- Front and roof of a connector housing: steadies eight contact boards and takes the press-in tool.
- Datum, mm: x from the left side, y back from the front wall's face, between the shrouds, z from the press face.
- Boards: 0.6 thick, x = 2.7 to 15.3 at 1.8 pitch, z = 0.85 to 17.65, y = -8.3 to 12.8. Behind y = 0 the lower edge falls by 0.5°; behind y = 1.9 the upper edge is at z = 13.2.
- Receptacle: opening 16.2 high, centred at z = 9.25.
- Base floor: starts at y = 2, underside z = 11.1. Tongues at z = 12.4 to 13.4 reach y = 1.3; a 0.4 wide key sits at x = 1.1.
- Base rear wall: y = 12.9 to 13.7 at its oblong holes, 0.9 x 1.5 at x = 1.8, 5.4, 10.8, 14.4, z = 2.7. Its ribs, between the boards from y = 12.1 back, bear on the roof's inside at z = 4.1.
- Load: 600 N along z, from a flat tool.
- Limits: 16.2 wide, 20.3 high.
- Soldered nearby at 245 °C after assembly.
- 200,000 a year.

The soldering heat decides the resin: PPS-GF40, which melts near 280 °C. I mould it along y, so every board slot is open along the pull.

The slots are 0.76 mm wide at the front wall, 0.08 mm clear on each side of a board. They run on as grooves in the roof, and their floors slope with the draft. The boards' edges lie on them, so the press force goes straight from the flat roof into the boards. The gate pad is sunk 0.14 mm to keep its stub off the tool.

A step at z = 11.1 and a groove ending at z = 13.4 grip the base's floor without play. At the rear, four pegs are heat-staked: they fill their holes and form heads 1.7 x 2.3 mm, 0.4 mm high.

Only about 0.4 mm of width is left beyond the last board's slot, so that wall is just a kerb along the board's edges.

CAD program (FreeCAD, mm):

```python
"""Cover."""

import FreeCAD as App
import Part
from FreeCAD import Vector
from math import pi, radians, tan

PITCH, COLUMNS = 1.8, 9  # the first column stays empty
WIDTH, HEIGHT = COLUMNS * PITCH, 18.5
DRAFT, PLAY, LEAD = 0.5, 0.1, 0.15  # play and lead-ins
KERB = 0.85  # the half wall beside the last wafer fills only so far, so it is a frame round that wafer's edges
SHROUD_LENGTH, MOUTH, SHROUD_LEAD = 5.6, 16.2, 0.3
WALL, WALL_STEP, ROOT_RADIUS = 2.0, 2.7, 0.3
ROOF, ROOF_END = 4.2, 12.8
HEEL_Y, HEEL_SLOPE, HEEL_HEIGHT = 11.4, 0.8, 1.2
SLOT, SPARE_SLOT = 0.76, 0.4
SPARE_X = 1.1  # the empty slot stands a little inboard of its column, for a wall that fills
BRIDGE_Z, BRIDGE = 7.8, 1.3
POCKET_Z, POCKET_LENGTH, POCKET_WIDTH, POCKET_DEPTH = 3.4, 3.8, 0.4, 0.4
PEG, PEG_STRAIGHT, PEG_Z, PEG_HEAD, HEAD_HEIGHT = 0.8, 0.6, 2.7, 1.7, 0.4  # oblong
GATE_PAD, GATE_SINK = 0.8, 0.14
FLOOR_IN = 11.1
REAR = 13.8
NOTCH_Z = 13.4
TONGUE, TONGUE_LENGTH = 1.0, 0.7
BLADE = 16.8
COLUMN_X = [PITCH * (k + 0.5) for k in range(COLUMNS)]
WAFER_X = COLUMN_X[1:]
RIB_X = [x - PITCH / 2 for x in WAFER_X]
PEG_X, GATE_X = [RIB_X[k] for k in (0, 2, 5, 7)], RIB_X[4]
LEAN = tan(radians(DRAFT))
WAFER_LOW = (HEIGHT - BLADE) / 2
HEAD_Y = REAR - (NOTCH_Z - PEG_Z) * LEAN
PEG_HOLE = PEG + PLAY


def both_sides(half):
    """A symmetric outline from its right half. A corner is (x, y)."""
    return half + [(-x, y) for x, y in reversed(half)]


def rear_wall_y(z):
    """The drafted inside of the base's rear wall, on which the roof's end bears."""
    return ROOF_END + (FLOOR_IN - z) * LEAN


def roof_z(y):
    """The drafted inside of the roof, on which the base's rear ribs bear."""
    return ROOF - (y - WALL_STEP) * LEAN


def peg_area(width):
    return pi * width**2 / 4 + PEG_STRAIGHT * width


def prism(points, direction):
    """A closed outline, extruded."""
    return Part.Face(Part.makePolygon(points + [points[0]])).extrude(direction)


def oblong(x, y, z, straight, width, length):
    """An upright oblong centred on x and z, extruded from y to the rear."""
    r, h = width / 2, straight / 2
    outline = Part.Wire([
        Part.LineSegment(Vector(x + r, y, z - h), Vector(x + r, y, z + h)).toShape(),
        Part.Arc(Vector(x + r, y, z + h), Vector(x, y, z + h + r), Vector(x - r, y, z + h)).toShape(),
        Part.LineSegment(Vector(x - r, y, z + h), Vector(x - r, y, z - h)).toShape(),
        Part.Arc(Vector(x - r, y, z - h), Vector(x, y, z - h - r), Vector(x + r, y, z - h)).toShape(),
    ])
    return Part.Face(outline).extrude(Vector(0, length, 0))


def drafted(x, low, width, height, length):
    """A rectangular core from y = 0, widening by the draft; a positive length runs to the front."""
    sections = []
    for y, growth in ((0, 0), (-length, abs(length) * LEAN)):
        left, right = x - width / 2 - growth, x + width / 2 + growth
        bottom, top = low - growth, low + height + growth
        sections.append(Part.makePolygon([
            Vector(left, y, bottom), Vector(right, y, bottom), Vector(right, y, top), Vector(left, y, top),
            Vector(left, y, bottom),
        ]))
    return Part.makeLoft(sections, True)


def edges_near(body, points):
    """The edges of the body whose middles are nearest to the points."""
    return [min(body.Edges, key=lambda e: e.CenterOfMass.distanceToPoint(p)) for p in points]


staked = True

# front wall and roof; the roof's outside is parallel to the card, for the flat press tool
corner = roof_z(ROOF_END) - LEAD
profile = [
    (-SHROUD_LENGTH, LEAD), (LEAD - SHROUD_LENGTH, 0), (HEEL_Y, 0), (HEEL_Y + HEEL_SLOPE, HEEL_HEIGHT),
    (rear_wall_y(HEEL_HEIGHT), HEEL_HEIGHT), (rear_wall_y(corner), corner), (ROOF_END - LEAD, roof_z(ROOF_END - LEAD)),
    (WALL_STEP, ROOF), (WALL_STEP, FLOOR_IN - LEAD), (WALL_STEP - LEAD, FLOOR_IN), (WALL, FLOOR_IN), (WALL, HEIGHT),
    (-SHROUD_LENGTH, HEIGHT - (WALL + SHROUD_LENGTH) * LEAN),
]
cover = prism([Vector(0, y, z) for y, z in profile], Vector(WIDTH, 0, 0))

# drafted sides, widest at the heel
outline = both_sides([(WIDTH / 2 - (HEEL_Y + SHROUD_LENGTH) * LEAN, -SHROUD_LENGTH), (WIDTH / 2, HEEL_Y), (WIDTH / 2, REAR)])
sides = prism([Vector(WIDTH / 2 + x, y, 0) for x, y in outline], Vector(0, 0, HEIGHT))
cover = cover.common(sides)

# the mouth between the shrouds takes the VITA 46 J0 receptacle
cover = cover.cut(drafted(WIDTH / 2, (HEIGHT - MOUTH) / 2, WIDTH, MOUTH, SHROUD_LENGTH)).removeSplitter()
lips = [(HEIGHT + side * MOUTH) / 2 + side * SHROUD_LENGTH * LEAN for side in (-1, 1)]
cover = cover.makeChamfer(SHROUD_LEAD, edges_near(cover, [Vector(WIDTH / 2, -SHROUD_LENGTH, z) for z in lips]))
roots = ((0, (HEIGHT - MOUTH) / 2), (0, (HEIGHT + MOUTH) / 2), (WALL_STEP, ROOF))
cover = cover.makeFillet(ROOT_RADIUS, edges_near(cover, [Vector(WIDTH / 2, y, z) for y, z in roots]))

# slots, which run on as grooves in the shrouds and the roof
for length in (SHROUD_LENGTH, -REAR):
    for x in WAFER_X:
        cover = cover.cut(drafted(x, WAFER_LOW, SLOT, BLADE + PLAY, length))
    cover = cover.cut(drafted(SPARE_X, WAFER_LOW, SPARE_SLOT, BLADE + PLAY, length))

# the last wall is a kerb along each edge of its wafer
cover = cover.cut(drafted(WIDTH, WAFER_LOW + KERB, PITCH, BLADE + PLAY - 2 * KERB, -REAR))
# it ends at the heel, with the roof under it
cover = cover.cut(Part.makeBox(PITCH, REAR - HEEL_Y, ROOF, Vector(WIDTH - PITCH / 2, HEEL_Y, 0)))

# bridge over the empty slot, and the pocket beside it
cover = cover.fuse(Part.makeBox(SLOT, WALL, BRIDGE, Vector(SPARE_X - SLOT / 2, 0, BRIDGE_Z - BRIDGE / 2))).removeSplitter()
cover = cover.cut(oblong(RIB_X[0], 0, POCKET_Z, POCKET_LENGTH - POCKET_WIDTH, POCKET_WIDTH, POCKET_DEPTH))

# groove for the base's tongues: its far side and the wall's step hold the floor between them without play
end, low = WALL - TONGUE_LENGTH - PLAY, NOTCH_Z - TONGUE - PLAY
groove = [(end, low), (WALL, low), (WALL, NOTCH_Z + LEAD), (WALL - LEAD, NOTCH_Z), (end, NOTCH_Z)]
cover = cover.cut(prism([Vector(WAFER_X[0], y, z) for y, z in groove], Vector(WAFER_X[-1] - WAFER_X[0], 0, 0)))

# pad in the heel, where the gate is cut off below the press face
cover = cover.fuse(Part.makeBox(GATE_PAD, HEEL_SLOPE, HEEL_HEIGHT, Vector(GATE_X - GATE_PAD / 2, HEEL_Y, GATE_SINK)))

# pegs through the base's rear wall: moulded long enough to fill their holes and form heads when heat-staked
stock = peg_area(PEG_HOLE) * (HEAD_Y - ROOF_END) + peg_area(PEG_HEAD) * HEAD_HEIGHT
steps = [(PEG_HOLE, ROOF_END, HEAD_Y - ROOF_END), (PEG_HEAD, HEAD_Y, HEAD_HEIGHT)] if staked else [(PEG, ROOF_END, stock / peg_area(PEG))]
for width, start, length in steps:
    for x in PEG_X:
        cover = cover.fuse(oblong(x, start, PEG_Z, PEG_STRAIGHT, width, length))
cover = cover.removeSplitter()
peg_end = start + length
cover = cover.makeChamfer(LEAD, [e for e in cover.Edges if e.CenterOfMass.y > peg_end - 0.01])

result = cover
Part.show(result)
```
